Inside the rim of a sheet-steel grease tank, two lugs face each other and carry a crossbar with the guard over the opening. Radii count from the tank's axis, heights from the lug's top face.

- **Tank wall:** inside radius 154, sheet 1.5 thick.
- **Crossbar:** flat, 40 wide, lying on the lug. It is held by an M6 bolt from above at radius 136, into a nut under the lug that is 11 across flats and can't be reached with a spanner.
- **Passage:** a round plate of 221 must go down between the lugs when the pump is assembled.
- **Scraper:** turns below, its top at −116.

A person leaning on the guard brings 200 N, possibly all on one lug. Cold grease turning the crossbar adds 110 N sideways, and also tries to twist it on its seats. The lugs are often covered in grease. At two per tank and 300 tanks a year we need 600.

The lug has to give a level seat on an upright wall, which is what a piece of steel angle is. It is 40 mm of 30 x 30 x 4 in S355, sawn and drilled once, welded in and painted with the tank.

- **Length 40:** as wide as the crossbar that lies on it. The flat back touches the round wall along its two upright edges, where it is welded; in the middle the gap is only 1.3.
- **Hole 7:** lets the M6 bolt through even where its nut is welded on a little off centre. It is 16.7 from the heel, so the weld nut's corners clear the rounded root of the angle.
- **Reach:** the leg ends at radius 123, which leaves 245 between the lugs for the plate of 221.
- **Strength:** 200 N at 12.7 from the upright leg bends the seat by 200 × 12.7 / (40 × 4² / 6) = 24 MPa. What the crossbar's twist adds is to be tested.

CAD program (CadQuery, mm):

```python
"""Tank lug. The origin is the middle of its heel, level with its top face; the tank's axis lies 152.7 from it, toward +y."""

from math import sqrt
import cadquery as cq

M6_HOLE = 7  # the coarse clearance, for welded and folded work
ANGLE = 30
ANGLE_T = 4
TANK_R = 155.5
TANK_T = 1.5
LUG_W = 40
LUG_BOLT_R = 136

LUG_R = sqrt((TANK_R - TANK_T) ** 2 - (LUG_W / 2) ** 2)


def angle_bar(length):
    """Equal angle along x, its heel on the x axis, its legs toward +y and -z."""
    return (
        cq.Workplane("YZ")
        .polyline([(0, 0), (0, -ANGLE), (ANGLE_T, -ANGLE), (ANGLE_T, -ANGLE_T), (ANGLE, -ANGLE_T), (ANGLE, 0)])
        .close()
        .extrude(length / 2, both=True)
    )


lug = (
    angle_bar(LUG_W)
    .copyWorkplane(cq.Workplane("XY"))
    .pushPoints([(0, LUG_R - LUG_BOLT_R)])
    .hole(M6_HOLE, ANGLE_T)
)

result = lug
```
